Rear cover of a robot's head, joining it to two hand-set hinges. Datum: centre of its rear face; x right, y up, z into the head.

- Lower hinge: axis y −21.8, z −1.6. Knuckle and springs fill 11.9 mm, centred at x −1, and spread the cover's supports with up to 47 N. M2 × 16 screw, 3.5 mm head.
- Upper hinge: axis y 20.5, z −1.6, same centre and gap, 7 N. M1.6 × 16 screw behind a 3 mm bush.
- Turning must not loosen either screw.
- Camera flex: 7.2 mm wide, with a 12.5 mm end, entering below the upper hinge.
- Shell: joint at z 3, inside 42 × 38.4 mm; screws at (±17.2, ±16.3).
- Circuit boards at z 4.2 and 10, with 2.1 mm guide holes at (13.6, 4.4) and (13.2, −12.1). The first has screws at (−17.8, 6.2) and (16.8, −6.2).
- Openings: 9 mm dome at (−1, −8.5), with a 7 mm wide vent below it to y −16.1; 4.5 × 5.9 mm plug at (−17.45, −8.3); 12 × 2 mm programming socket at (8.6, 16.6); 3.4 mm lamp hole at (−1, −0.8); 1 mm microphone holes at (10.8, 13.6), (12.6, −14.7) and (−12, −14.7).
- Rear face: M2 × 3 mounting inserts at (±18, 0); four 4.85 mm pin holes, at x −11.7 and 9.7, y −9 and 8.
- 3,000 a year.

Both hinges hang on this cover, so it is moulded in PC-ABS for tough lugs. Each lug is a round eye, 5.4 mm across and 3.1 mm wide, on a short neck. Screw heads sink into the left lugs and brass inserts sit in the right ones. Head and thread are thus on the same part, and turning cannot undo them. The faces that rub have no draft.

The main wall is 1.3 mm. A lip 0.9 mm high enters the shell with 0.15 mm of play per side. Two stepped pins carry the first board on their shoulders and reach through the second, lining both up.

The flex slot is 13.2 mm wide to pass the contact end. A narrower channel behind it, 8 mm wide, gives the moving loop room. The tool's parting steps down to the hinge axes, and side slides carry the pins for the lug bores.

CAD program (CadQuery, mm):

```python
"""Head back."""

import math
import cadquery as cq

DRAFT = 0.7
PLAY = 0.1
LEAD_IN = 0.3
INNER_R = 0.5  # between the inside of a wall and its floor
PIN_HOLE_D = 4.85
LID_HEAD = (3.5, 1.3)
TILT_SCREW = 2
BARREL_R, FLIP_SCREW = 2.7, 1.6  # in both hinges, lugs and knuckle form one barrel
KNUCKLE_W = 11.5
LUG_W = 3.1
FORK_PLAY = 0.2
LUG_IN = KNUCKLE_W / 2 + FORK_PLAY
LUG_OUT = LUG_IN + LUG_W
TILT_NECK = 0.25
PIVOT_PLAY = 0.2
HEAD_X = {screw: 0.8 * screw - LUG_OUT for screw in (TILT_SCREW, FLIP_SCREW)}  # where each pivot screw's head bears, sunk in the left lug
BUSH_D = 3
BUSH_PRESS = 0.08
HEAD_OFFSET = 1
CORE_W = 28
CORE_H = 24.4
BACK_R, BACK_H, BACK_EDGE, BACK_WALL = 8, 3, 2.1, 1.3
ROOM_R, BACK_ROOM_R, LIP_Z = 7, 5.9, 3.9
HINGE_Z, CHIN_Y, FLIP_Y = -1.6, -21.8, 20.5
HINGE_X = -HEAD_OFFSET
CASE_SCREW_X, CASE_SCREW_Y, CASE_SCREW_SINK = 17.2, 16.3, 1.5
CASE_SCREWS = [(sx * CASE_SCREW_X, sy * CASE_SCREW_Y) for sx in (-1, 1) for sy in (-1, 1)]
MOUNT_X = 18
BACK_HOLES = [(HINGE_X + x, y) for x in (-10.7, 10.7) for y in (-9, 8)]
DOME_AT, DOME_R = (HINGE_X, -8.5), 4.5
LAMP_AT, VENT_W, VENT_FOOT = (HINGE_X, -0.8), 7, -16.1
MICROPHONES = [(10.8, 13.6), (12.6, -14.7), (-12, -14.7)]
POWER_AT, HEADER_AT = (-17.45, -8.3), (8.6, 16.6)
VISION_Z = 4.2
STACK = 5
HEAD_BOARD_T = 0.8
MAIN_Z = VISION_Z + HEAD_BOARD_T + STACK
MAIN_TOP = MAIN_Z + HEAD_BOARD_T
VISION_SCREWS = [(-17.8, 6.2), (16.8, -6.2)]
GUIDE_PINS, GUIDE_D = [(13.6, 4.4), (13.2, -12.1)], 2  # through both boards: they line up the stack connector before it meets
BOSS_D, CASE_SCREW, BOARD_SCREW = 3.3, 1.7, 1.4
CAMERA_FLEX_W = 7.2
TAIL_W = 12.5
FLEX_WAY_W, FLEX_WAY_Z, FLEX_SLOT_Y = CAMERA_FLEX_W + 0.8, 1, 16.3  # the slot in the head's back and the channel behind it
SLOPE = math.tan(math.radians(DRAFT))


def rod(d, start, way, length):
    return cq.Solid.makeCylinder(d / 2, length, cq.Vector(*start), cq.Vector(*way))


def holes(points, d, depth):
    """Round holes from the back's outer face."""
    return cq.Workplane("XY").pushPoints(points).circle(d / 2).extrude(depth)


def post(d, z0, z1, at):
    """A round boss or cored hole that has its diameter at z1 and grows by the draft toward z0."""
    height = abs(z1 - z0)
    return cq.Solid.makeCone(d / 2 + height * SLOPE, d / 2, height, cq.Vector(*at, z0), cq.Vector(0, 0, math.copysign(1, z1 - z0)))


def pilot(screw, at, mouth, floor):
    """A drafted hole for a thread-forming screw, with a lead-in at its mouth."""
    d, depth = 0.77 * screw, abs(floor - mouth)
    lead_in = cq.Solid.makeCone(d / 2 + LEAD_IN, d / 2, LEAD_IN, cq.Vector(*at, mouth), cq.Vector(0, 0, floor - mouth))
    return cq.Workplane(obj=post(d - depth * SLOPE, mouth, floor, at)).union(lead_in)


def outline(r):
    return cq.Sketch().rect(CORE_W + 2 * r, CORE_H + 2 * r).vertices().fillet(r)


def head_outline(r, z0, z1):
    return cq.Workplane("XY", origin=(0, 0, z0)).placeSketch(outline(r)).extrude(z1 - z0)


HINGES = [(CHIN_Y, TILT_SCREW), (FLIP_Y, FLIP_SCREW)]


def lug(x, y):
    """A round eye on a short neck, which joins it to the back's edge."""
    r, s, edge_y, root = BARREL_R, math.copysign(1, y), CORE_H / 2 + BACK_R, BACK_EDGE + 0.3
    widen, shoulder = (TILT_NECK, 0.15) if y == CHIN_Y else (0.05, 0.6)  # the neck leaves the eye at its shoulder, a share of its radius
    flank, foot = (y - s * r, HINGE_Z), (y - s * (r + widen), 0.8)
    eye = (
        cq.Workplane("YZ", origin=(x, 0, 0))
        .moveTo(*flank)
        .threePointArc((y, HINGE_Z - r), (y + s * r * shoulder, HINGE_Z + r * math.sqrt(1 - shoulder ** 2)))
        .lineTo(s * edge_y, root)
        .lineTo(s * (edge_y - 1), root)
        .lineTo(*foot)
        .close()
        .extrude(LUG_W, both=True)
    )
    w, d, depth = LUG_W + 0.16, 4 * r, root - (HINGE_Z - r - 1)
    inset = depth * math.tan(math.radians(0.55))
    sides = (
        cq.Workplane("XY", origin=(x, y, root - depth))
        .rect(w - 2 * inset, d - 2 * inset)
        .workplane(offset=depth)
        .rect(w, d)
        .loft()
    )
    return eye.intersect(sides)


def lug_bores(side):
    """Seats for the inserts on the right; on the left for the screws' heads, the tilt screw's shank and the flip's bush."""
    out = []
    for y, screw in HINGES:
        mouth, inward = (HINGE_X + side * (LUG_OUT + PLAY), y, HINGE_Z), (-side, 0, 0)
        hole, seat = (screw + PLAY, LID_HEAD[0] + PLAY) if y == CHIN_Y else (BUSH_D - BUSH_PRESS, 2 * screw + PIVOT_PLAY)
        out.append(rod(screw + 1 if side > 0 else hole, mouth, inward, LUG_W + 2 * PLAY))
        if side < 0:
            out.append(rod(seat, mouth, inward, LUG_OUT + PLAY + HEAD_X[screw]))
    return out


def flex_way():
    """The camera flex's slot, wide enough for its tail, with a round edge into the channel where its loop rolls"""
    top, rim, edge_r = BACK_WALL + INNER_R, FLIP_Y - BARREL_R + 0.2, 0.45
    channel = (
        cq.Workplane("YZ", origin=(HINGE_X, 0, 0))
        .moveTo(1.2, FLEX_WAY_Z)
        .lineTo(FLEX_SLOT_Y - edge_r, FLEX_WAY_Z)
        .tangentArcPoint((FLEX_SLOT_Y, FLEX_WAY_Z - edge_r), relative=False)
        .lineTo(FLEX_SLOT_Y, 0)
        .lineTo(rim, 0)
        .lineTo(rim, top)
        .lineTo(1.2, top)
        .close()
        .extrude(FLEX_WAY_W / 2, both=True)
    )
    slot = cq.Workplane("XY", origin=(HINGE_X, FLEX_SLOT_Y, 0))
    return (
        channel
        .union(slot.box(TAIL_W + 0.7, 1.3, top, centered=(True, False, False)))
        .union(slot.box(2 * (LUG_IN - PLAY), rim - FLEX_SLOT_Y, top, centered=(True, False, False)))
    )


def guide_pin():
    """Its shoulder carries the vision board, and its point finds the main board"""
    r, shank_top = GUIDE_D / 2, MAIN_TOP + 0.8
    return (
        cq.Workplane("XZ")
        .polyline([(0, VISION_Z), (r, VISION_Z), (r - 0.07, shank_top), (r / 2, shank_top + 1), (0, shank_top + 1)])
        .close()
        .revolve(360, (0, 0, 0), (0, 1, 0))
        .union(post(GUIDE_D + 0.8, BACK_WALL - 0.3, VISION_Z, (0, 0)))
    )


PH_W = 4.5
PH_L = 5.9

edge_x = CORE_W / 2 + BACK_R

bosses = cq.Workplane("XY")
for d, points in [(4.6, CASE_SCREWS), (5, [(-MOUNT_X, 0), (MOUNT_X, 0)]), (BOSS_D, VISION_SCREWS)]:
    for at in points:
        bosses = bosses.add(post(d, BACK_WALL - 0.3, VISION_Z, at))
bosses = bosses.combine().intersect(head_outline(ROOM_R - 0.15, 0, VISION_Z))

# it locates the shell
lip = head_outline(ROOM_R - 0.15, BACK_H, LIP_Z).faces(">Z").edges().chamfer(LEAD_IN)

room_h = LIP_Z - BACK_WALL
room = (
    cq.Workplane("XY", origin=(0, 0, BACK_WALL))
    .placeSketch(
        outline(BACK_ROOM_R - room_h * SLOPE),
        outline(BACK_ROOM_R).moved(cq.Location(cq.Vector(0, 0, room_h))),
    )
    .loft()
    .faces("<Z").edges().fillet(INNER_R)
)

part = (
    head_outline(BACK_R, 0, BACK_H)
    .faces("<Z").edges().fillet(BACK_EDGE)
    .union(lip)
    .cut(room)
    .union(bosses)
)
for x, y in GUIDE_PINS:
    part = part.union(guide_pin().translate((x, y, 0)))

for y, _ in HINGES:
    part = part.cut(rod(2 * BARREL_R + 0.8, (HINGE_X - LUG_IN - 0.5, y, HINGE_Z), (1, 0, 0), 2 * LUG_IN + 1))
    for side in (-1, 1):
        part = part.union(lug(HINGE_X + side * (LUG_IN + LUG_W / 2), y))
    part = part.cut(rod(2 * BARREL_R + 0.8, (HINGE_X - LUG_IN, y, HINGE_Z), (1, 0, 0), 2 * LUG_IN))  # the faces that rub have no draft
for tool in [*lug_bores(-1), *lug_bores(1)]:
    part = part.cut(tool)

part = part.cut(holes(CASE_SCREWS, 3.5, CASE_SCREW_SINK)).cut(holes(CASE_SCREWS, CASE_SCREW + 0.3, VISION_Z))
mounts = [(-MOUNT_X, 0), (MOUNT_X, 0)]
part = part.cut(holes(mounts, 3, 3)).cut(holes(mounts, 2.2, VISION_Z))
for at in VISION_SCREWS:
    part = part.cut(pilot(BOARD_SCREW, at, VISION_Z, 0.7))
part = part.cut(holes(BACK_HOLES, PIN_HOLE_D, BACK_WALL)).cut(holes(BACK_HOLES, 5.9, 0.35))
for points, d in [([DOME_AT], 2 * DOME_R + 0.4), ([LAMP_AT], 3.4), (MICROPHONES, 1)]:
    part = part.cut(holes(points, d, BACK_WALL))

openings = (
    cq.Workplane("XY")
    .moveTo(DOME_AT[0], (DOME_AT[1] + VENT_FOOT) / 2).rect(VENT_W, DOME_AT[1] - VENT_FOOT)
    .moveTo(*POWER_AT).rect(PH_W + 0.3, PH_L + 0.4)
    .moveTo(*HEADER_AT).rect(12.4, 2.3)
    .extrude(BACK_WALL + INNER_R)
)
part = part.cut(openings).cut(flex_way())

# notches to prise it off
part = part.cut(cq.Workplane("XY").rarray(2 * edge_x, 24, 2, 2).rect(1.6, 1.2).extrude(BACK_H))

result = part
```
